Four of these hold up the frame of a table-top display robot.

The frame's underside is 120 mm above the table. At each corner it consists of two crossed 20 mm bars, one on the other, and an M5 x 50 screw comes down through both on the leg's centre line. From below, a bench may be drilled for an M5 screw on the same line.

Robot and stand weigh about 3.9 kg. If someone presses on the front until it starts to tilt, two legs carry everything: allow 25 N each. The front right leg also takes an M5 screw in its front face, 108 mm up.

Four a year; all four should be interchangeable. Indoors.

A 20 x 20 mm slotted aluminium profile does all of this with one saw cut to length and two threads. It matches the bars above, and 25 N is nothing for its section; the joints decide.

- Length is the full 120 mm.
- The profile's 4.2 mm core hole is tapped M5, 14 mm deep, at both ends. The screw from above has 50 - 40 = 10 mm left for the leg, twice its diameter, and doesn't reach the thread's end.
- The same thread in the foot takes the bench screw. With both ends alike, a leg can't go in upside down.
- The screw in the front face needs no hole: a slot nut sits in the 6 mm groove at any height. So all four legs stay the same.

The model, in build123d:

```python
"""Leg."""

from build123d import *

CLEAR = {2: 2.4, 2.2: 2.5, 2.9: 3.2, 3: 3.4, 3.5: 3.9, 4: 4.5, 5: 5.5}
PROFILE = 20
LEG_LENGTH = 120
SLOT_LIP, CORE_HOLE, TAP_DEPTH = 1.6, 4.2, 14
CUT = Mode.SUBTRACT


def plane(axis, level):
    """A sketch plane across an axis. Its coordinates are (y, z) for X, (x, z) for Y and (x, y) for Z."""
    return {"X": Plane.YZ.offset(level), "Y": Plane.XZ.offset(-level), "Z": Plane.XY.offset(level)}[axis]


def push(axis, sketch, span, mode=Mode.ADD):
    """Extrudes a flat sketch along an axis, from one level to another."""
    way = {"X": (1, 0, 0), "Y": (0, 1, 0), "Z": (0, 0, 1)}[axis]
    extrude(plane(axis, min(span)) * sketch, amount=max(span) - min(span), dir=way, mode=mode)


def outline(points, radius=0):
    with BuildSketch(mode=Mode.PRIVATE) as flat:
        with BuildLine():
            Polyline(*points, close=True)
        make_face()
        if radius:
            fillet(flat.vertices(), radius)
    return flat.sketch


def discs(centres, d):
    with BuildSketch(mode=Mode.PRIVATE) as flat:
        with Locations(*centres):
            Circle(d / 2)
    return flat.sketch


def prism(axis, points, span, mode=Mode.ADD):
    push(axis, outline(points), span, mode)


def rods(axis, centres, d, span, mode=Mode.ADD):
    push(axis, discs(centres, d), span, mode)


def holes(axis, centres, d, span):
    rods(axis, centres, d, span, CUT)


def both(half):
    return -half, half


def profile_outline():
    """The outside of the 20 x 20 profile with four 6 mm slots."""
    h, lip = PROFILE / 2, PROFILE / 2 - SLOT_LIP
    quarter = [(h, 1 - h), (h, -3.1), (lip, -3.1), (lip, -5.5), (6.6, -5.5), (3.9, -2.8), (3.9, 2.8), (6.6, 5.5), (lip, 5.5), (lip, 3.1), (h, 3.1), (h, h - 1)]
    points = []
    for _ in range(4):
        points += quarter
        quarter = [(-y, x) for x, y in quarter]
    return points


length = LEG_LENGTH
cross_holes = ()
tapped = [0, LEG_LENGTH]

with BuildPart() as bar:
    prism("Z", profile_outline(), (0, length))
    holes("Z", [(0, 0)], CORE_HOLE, (0, length))
    if cross_holes:
        holes("Y", [(0, z) for z in cross_holes], CLEAR[5], both(PROFILE))
    for end in tapped:
        holes("Z", [(0, 0)], 5, (end, end - TAP_DEPTH if end else TAP_DEPTH))

result = bar.part
```
